A robot's load deck is screwed down from above at eight points, and at each one something must bridge the 56.5 mm between the deck sheet's underside and the plate below. The deck has an 18 mm hole there. The M6 × 12 cap screw has a 10 mm head. Its thread lies under a 2 mm plate: 6 mm deep at four points, and in a 4 mm nut at the other four. The screw must sit out of the load's way at the bottom and be reached with a key through the deck's hole. A rack foot with 750 N may stand right over the point. Dry indoor use; 4,000 a year.

With 4,000 a year and only round features, this is a bar-fed lathe job: a cup 22 mm across and 56.5 mm long in S235.

The bore is 18 mm, like the deck's hole, so that screw and key drop straight through. It leaves a 2 mm wall with a section of 126 mm². A 750 N foot gives 6 MPa, and even the whole 300 kg on one socket would give 23 MPa.

The floor is 4 mm thick. Of the 12 mm screw, 8 mm then remain: 2 mm for the plate and 6 mm for the deeper threads. The 6.6 mm hole in the floor is drilled through a jig plate after the deck is welded, so weld distortion does not shift the eight holes against their threads. A 0.5 mm chamfer breaks the lower edge.

The part in build123d (millimetres):

```python
"""Deck socket."""

import functools
from build123d import *

SHEET_T = 1.5
DECK_HOLE_D = 18
UPPER_Z, UPPER_T = 314, 2
UPPER_TOP = UPPER_Z + UPPER_T
DECK_TOP = 374
RIB_H = DECK_TOP - SHEET_T - UPPER_TOP
SOCKET_D, SOCKET_FLOOR = 22, 4
CLEAR = {3: 3.4, 4: 4.5, 5: 5.5, 6: 6.6, 8: 9}  # clearance holes
UP = (Align.CENTER, Align.CENTER, Align.MIN)
once = functools.cache


@once
def make_deck_socket():
    with BuildPart() as socket:
        Cylinder(SOCKET_D / 2, RIB_H, align=UP)
        chamfer(socket.edges().sort_by(Axis.Z)[0], 0.5)
        with Locations((0, 0, RIB_H)):
            CounterBoreHole(CLEAR[6] / 2, DECK_HOLE_D / 2, RIB_H - SOCKET_FLOOR)
    return socket.part


result = make_deck_socket()
```
